An arc shield stands between the two stations of a welding table on two posts of 30 mm square tube. Each post needs a foot so that the shield can be taken off.

From the post's centre:

- The table has M6 threads 26 mm to the left and right. The front one of the two rails below is 40 mm wide from front to rear.
- The post is welded on top and is closed everywhere else.
- Someone may lean on the shield: 200 N sideways, 555 mm above the table, shared by both feet.
- Cap screws must be reachable with a straight key beside the post.
- 120 feet a year.

Leaning gives each foot 100 x 0.555 = 55 N m. The foot tips about its edge, 36 mm from the centre, and pulls the far screw with about 870 N. The pressed edge, 21 mm from the post, carries about 1,000 N and bends the plate hardest: 20 N m on 38 x 6 mm, or 88 MPa. So 6 mm of S235 is enough and still welds easily to thin tube.

The outline is 72 x 38 mm. It leaves 10 mm beyond each screw, 4 mm before and behind the post for the weld, and stays within the 40 mm rail. The heads, 10 mm wide, keep 6 mm from the post, which is enough for the key.

A third 6.6 mm hole in the middle vents the post, since hot air must escape while the last seam is closed. All is laser-cut in one pass and painted with the shield.

CAD program (build123d, mm):

```python
"""Shield foot."""

from build123d import *

SIDES = (-1, 1)
CLEAR = {3: 3.4, 4: 4.5, 5: 5.5, 6: 6.6, 8: 9, 10: 11, 12: 13.5}
SHIELD_TUBE = 30
SHIELD_FOOT, SHIELD_FOOT_T, SHIELD_BOLT = 72, 6, 26

with BuildPart() as foot:
    with BuildSketch():
        RectangleRounded(SHIELD_FOOT, SHIELD_TUBE + 8, 3)
        with Locations((0, 0), *[(side * SHIELD_BOLT, 0) for side in SIDES]):  # the middle hole vents the post
            Circle(CLEAR[6] / 2, mode=Mode.SUBTRACT)
    extrude(amount=SHIELD_FOOT_T)

result = foot.part
```
